A cabinet door turns on two short pins, one at the top and one at the bottom, 400 a year. Each is fitted from inside the door after the door has been put in its opening.

Measure from the inner face of an M6 nut welded inside the door's edge. Nut and door sheet together are 6.2 mm thick. A 2.5 mm gap follows, then the frame. A bronze bush of 5 mm bore sits in the frame with its flange in the gap, so its bore runs from 6.7 to 12.7 mm.

The pin must not work loose or bind, and a 10 mm spanner should turn it. Somebody leaning on the open door's edge puts about 270 N sideways on each pin. Damp air, no oiling.

The pin has to pass through the nut before it reaches the bush, so its plain end must be smaller than the thread's 5 mm core. I make it 4.75 mm, which also gives 0.25 mm of play in the bush and tolerates a slightly skewed door.

From the head down there is a 1.5 mm relief, so that the head seats squarely, then M6 thread through nut and sheet, then the plain end to 12.7 mm, the full depth of the bush. A 0.5 mm chamfer finds the bore.

The load acts 3.5 mm from the sheet: 270 × 3.5 / 10.5 mm³ = 90 MPa, which 304 carries. Turning from 10 mm hexagon bar leaves the 4 mm head ready for the spanner, with no milling. Thread lock keeps it tight.

The model, in FreeCAD:

```python
"""Door pin. Screwed tight into the door; its plain end turns in a bush of the frame."""

import math

import FreeCAD as App
import Part
from FreeCAD import Vector

SHEET = 1.2
DOOR_END_GAP = 2.5
BUSH_LONG = 4
WELD_NUT = (11, 5)
PIN_HEAD, PIN_NECK, PIN_THREAD, PIN_D = (10, 4), (4.6, 1.5), SHEET + WELD_NUT[1], 4.75
PIN_LONG = PIN_THREAD + DOOR_END_GAP + BUSH_LONG
UP = Vector(0, 0, 1)


def outline(points):
    return Part.Face(Part.makePolygon(points + points[:1]))


def hexagon(flats, z):
    r = flats / 2 / math.cos(math.pi / 6)
    return outline([Vector(r * math.cos(i * math.pi / 3), r * math.sin(i * math.pi / 3), z) for i in range(6)])


def hex_boss(flats, z0, z1):
    return hexagon(flats, z0).extrude(UP * (z1 - z0))


def turned(points):
    """Revolves a half section of (radius, height) about z."""
    return outline([Vector(r, 0, z) for r, z in points]).revolve(Vector(0, 0, 0), UP, 360)


neck, relief = PIN_NECK[0] / 2, PIN_NECK[1]
head = hex_boss(PIN_HEAD[0], 0, PIN_HEAD[1])
shank = turned([(0, 0), (neck, 0), (neck, -relief), (3, -relief), (3, -PIN_THREAD + 0.6), (PIN_D / 2, -PIN_THREAD), (PIN_D / 2, -PIN_LONG + 0.5), (PIN_D / 2 - 0.5, -PIN_LONG), (0, -PIN_LONG)])
pin = head.fuse(shank).removeSplitter()

result = pin
Part.show(result)
```
